Someone kneeling sits back on a small bench for up to an hour; this part lies between them and a wooden board.

Requirements, measured from the centre of the board's upper face:

- The board is 456 x 154 mm with 4 mm corner radii, and its edges are rounded by 3 mm. The part lies on it and may not overhang its straight edges.
- A 0.5 mm cotton cloth is stretched over the part, pulled down round the board's edges and stapled on the far side. It should run to the board's edge without a step or a bulge.
- The sitter weighs 100 kg, 1,000 N, spread over the seat.
- The folded bench goes into a 60 mm pocket, and everything else takes 34 mm of that.
- Indoor use, dry.
- 6,000 a year, without moulds.

Polyurethane foam, 20 mm thick, leaves 6 mm of the pocket's height free. It is sawn from flat slab, so it needs no mould and has only plane faces.

All four edges are cut at 30 degrees from upright. The face on the board measures 454 x 152 mm and the sitting face about 431 x 129 mm. The cloth thus comes down over a slope; a square edge would stand up as a ridge under it. The lower face stops 1 mm inside the board's straight edges. It covers most of their rounding, but no foam is pulled down between the cloth and the board's sides. Its sharp corners pass the board's corner radii by only 0.2 mm.

Spread over the sitting face, 1,000 N is about 18 kPa. The foam's grade has to be chosen by sitting tests at that pressure.

CAD program (CadQuery, mm):

```python
"""Pad, drawn upside down: the sitting face is centred on the origin, the face on the board lies at z = 20."""

import math

import cadquery as cq

BOARD_L, BOARD_W = 456, 154
PAD_T, PAD_BEVEL, PAD_INSET = 20, 30, 1  # foam with its edges sawn at an angle

top_l, top_w = BOARD_L - 2 * PAD_INSET, BOARD_W - 2 * PAD_INSET
bevel = PAD_T * math.tan(math.radians(PAD_BEVEL))

result = (
    cq.Workplane("XY")
    .rect(top_l - 2 * bevel, top_w - 2 * bevel)
    .workplane(offset=PAD_T)
    .rect(top_l, top_w)
    .loft(ruled=True)
)
```
